This insulating support carries two concentric transformer coils on a frame tube 50 mm wide, its long edges rounded to 9 mm. The datum is a pin on the tube's top, 10 mm thick and 12 high with a weld bead at its root, 17.5 to 25.5 mm from the tube's inner edge. The coils' arcs centre on a point 90.5 mm along the tube, to the left as seen from outside the frame, and 90.5 mm inward. Inside the coils stands the core's limb, whose nearest corner is 45.5 mm from the pin the same way along the tube and 34.5 mm inward. Above the tube, the outer coil's underside is at 36 mm, radii 136 to 165; the inner one, with its shim, is at 33 mm, radii 82 to 108. A cylinder 2 mm thick, from radius 121, ends at 31 mm. Silicone pads 8 mm thick, squeezed by 1.6, go under both coils. Each pad is set to 3.5 kN. A short circuit drives the coils apart with 3 kN a pad, so the pads under one coil get up to 6.5 kN while those under the other may fall to 0.5 kN; 1,800 a year.

Laid along the coil's radius, the block would put the inner pad's centre 24 mm inward of the pin, which is off the tube where its edge is only 17.5 mm away. I turn it 25° toward the tube, which brings that centre to about 14 mm, within the tube's width. It is still not over the flat top, which ends 17.5 − 9 = 8.5 mm from the pin. The outer pad's centre is 8 mm outward of the pin, so with 3.5 kN on both pads the load falls 3 mm inward, on the flat. With 6.5 kN on the inner pad and 0.5 kN on the outer one it falls (6.5 × 14 − 0.5 × 8) / 7 = 12.4 mm inward, about 4 mm past the flat, and a block laid dry would rock on the tube. I therefore bed it on bare steel in a thin layer of filled epoxy, which also fills the wedge over the rounded edge to at least 16 mm from the pin, 3.6 mm beyond that load. A strip 2 × 3.6 = 7.2 mm wide and 30 mm long, centred under the load, would carry the 7 kN at 7,000 / (7.2 × 30) = 32 MPa, so I choose an epoxy that bears at least 80 MPa. A heel cast on the block would not do, as the tube's edge is 17.5 mm from some pins and 25.5 mm from others. The block's underside is roughened, and it is pressed home on the steel, with the cylinder standing in its groove as a gauge until the epoxy has cured; only then do the coils go on. I ask the frame's designer to keep paint off the tube under the block's 102 × 40 mm outline. The pads then cross the block aslant, and so do their seats.

It is cast epoxy made by pressure gelation, 102 × 40 mm and 32 high, with 1° of draft. Two seats 2.4 mm deep hold the pads, the inner one 3 mm lower to leave room for the shim. The inner pad is the smaller at about 800 mm², so 6.5 kN presses it with about 8 MPa.

Between the seats a rib rises 12 mm and keeps the coils apart. Its groove gives the cylinder 0.4 mm on each side. Underneath, an 11 mm hole 14 deep takes the pin, and a 20 mm recess clears the weld bead.

CAD program (build123d, mm):

```python
"""Right lower block. Carries the coils; the recess clears the fillet weld round its pin.
It is bedded in filled epoxy, which also carries it over the tube's rounded edge."""

from math import radians, sqrt, tan
from build123d import *

CLEAR = {6: 6.6, 8: 9, 10: 11, 12: 13.5}  # clearance holes
BLOCK_H = 32
BLOCK_R = 2
LOWER_BLOCK_IN, LOWER_BLOCK_OUT, LOWER_BLOCK_W, LOWER_BLOCK_CHAMFER = 54, 48, 40, 5
LOWER_BLOCK_CLIP = (9, 15)  # the corner next to the limb
BLOCK_PIN_R = 128
BLOCK_SKEW = 25  # degrees by which the block is turned off the coil's radius, toward the frame tube
RIB_H, RIB_PLAY, GROOVE_PLAY, DRAFT = 12, 1, 0.4, 1
TROUGH_R = 6
BLOCK_HOLE_D = CLEAR[10]
BLOCK_HOLE_DEPTH = 14
BEAD_ROOM_D = 20
BEAD_ROOM_H = 3
PAD_T, PAD_R, PAD_GRIP, SEAT_RIM = 8, 2, 0.8, 3  # silicone of 70 Shore A
LOWER_LV_SEAT = (82, 107)
LOWER_HV_SEAT = (137, 164)
PAD_PROUD, PAD_SQUEEZE = 4, 1.6  # a pad stands PAD_PROUD out of its seat once the coil has squeezed it by PAD_SQUEEZE
SEAT_DEPTH = PAD_T - PAD_SQUEEZE - PAD_PROUD
SHIM_T = 3
LV_OUT = 107
WRAP_T = 1
CYLINDER_IN, CYLINDER_T, CYLINDER_PROUD = 121, 2, 5
HV_IN = 136
HANGING = (Align.CENTER, Align.CENTER, Align.MAX)
UPRIGHT = (Align.CENTER, Align.MIN)
SKEW_CENTRE = Vector(-BLOCK_PIN_R, 0).rotate(Axis.Z, -BLOCK_SKEW)


def skew_seat(inner, outer):
    """The corners of a pad in a lower block, which the coil's end crosses aslant; the block's inner end may cut one off."""
    half, end = LOWER_BLOCK_W / 2 - SEAT_RIM, SEAT_RIM - LOWER_BLOCK_IN
    corners = [(SKEW_CENTRE.X + sqrt(r**2 - (y - SKEW_CENTRE.Y) ** 2), y) for r, y in ((inner, -half), (outer, -half), (outer, half), (inner, half))]
    if corners[0][0] >= end:
        return corners
    return [(end, -half), *corners[1:], (end, SKEW_CENTRE.Y - sqrt(inner**2 - (end - SKEW_CENTRE.X) ** 2))]


LOWER_PADS = {"Lower HV pad": skew_seat(*LOWER_HV_SEAT), "Lower LV pad": skew_seat(*LOWER_LV_SEAT)}
SEAT_FLOORS = (BLOCK_H - SEAT_DEPTH, BLOCK_H - SHIM_T - SEAT_DEPTH)  # of the HV pad and the LV pad


def pad_outline(corners):
    with BuildSketch(mode=Mode.PRIVATE) as outline:
        Polygon(*corners, align=None)
        fillet(outline.vertices(), PAD_R)
    return outline.sketch


def coil_block(corners, bevel, centre, pads, holes, groove_w=CYLINDER_T + 2 * GROOVE_PLAY, end_play=0):
    """The rib keeps the two coils apart and its groove takes the cylinder; a pad's seat lies to each side, the inner one a shim lower."""
    floor = BLOCK_H + PAD_PROUD - CYLINDER_PROUD - end_play
    rib_in = LV_OUT + WRAP_T + RIB_PLAY
    seats = [pad_outline(pad) for pad in pads.values()]
    with BuildPart() as block:
        with BuildSketch(Plane.XY.offset(BLOCK_H)) as parting:
            Polygon(*corners, align=None)
            fillet(parting.vertices().group_by(Axis.X)[-1], BLOCK_R)
        extrude(amount=-BLOCK_H, taper=DRAFT)
        chamfer(block.edges().group_by(Axis.Z)[0].sort_by(Axis.X)[0], bevel)
        with BuildSketch(Plane.XY.offset(BLOCK_H)):
            with Locations(centre):
                Circle(HV_IN - RIB_PLAY)
                Circle(rib_in, mode=Mode.SUBTRACT)
            Polygon(*corners, align=None, mode=Mode.INTERSECT)
        extrude(amount=RIB_H, taper=DRAFT)
        with Locations(centre + Vector(0, 0, BLOCK_H)):
            Cone(rib_in - SHIM_T * tan(radians(DRAFT)), rib_in, SHIM_T, align=HANGING, mode=Mode.SUBTRACT)
        with BuildSketch(Plane.XZ.offset(-centre.Y)) as groove:
            with Locations((centre.X + CYLINDER_IN + CYLINDER_T / 2, floor)):
                Trapezoid(groove_w + 2 * BLOCK_H * tan(radians(DRAFT)), BLOCK_H, 90 + DRAFT, align=UPRIGHT)
            if end_play:
                fillet(groove.vertices().group_by(Axis.Y)[0], TROUGH_R)
        revolve(axis=Axis(centre, (0, 0, 1)), mode=Mode.SUBTRACT)
        for seat, height in zip(seats, SEAT_FLOORS):
            with BuildSketch(Plane.XY.offset(height)):
                offset(seat, amount=-PAD_GRIP / 2)
            extrude(amount=SEAT_DEPTH, mode=Mode.SUBTRACT)
        with Locations(Rot(180, 0, 0)):
            for d, depth in holes:
                Hole(d / 2, depth)
    return block.part


half, (along, across) = LOWER_BLOCK_W / 2, LOWER_BLOCK_CLIP
corners = [(-LOWER_BLOCK_IN, -half), (LOWER_BLOCK_OUT, -half), (LOWER_BLOCK_OUT, half), (along - LOWER_BLOCK_IN, half), (-LOWER_BLOCK_IN, half - across)]

result = coil_block(corners, LOWER_BLOCK_CHAMFER, SKEW_CENTRE, LOWER_PADS, [(BLOCK_HOLE_D, BLOCK_HOLE_DEPTH), (BEAD_ROOM_D, BEAD_ROOM_H)])
```
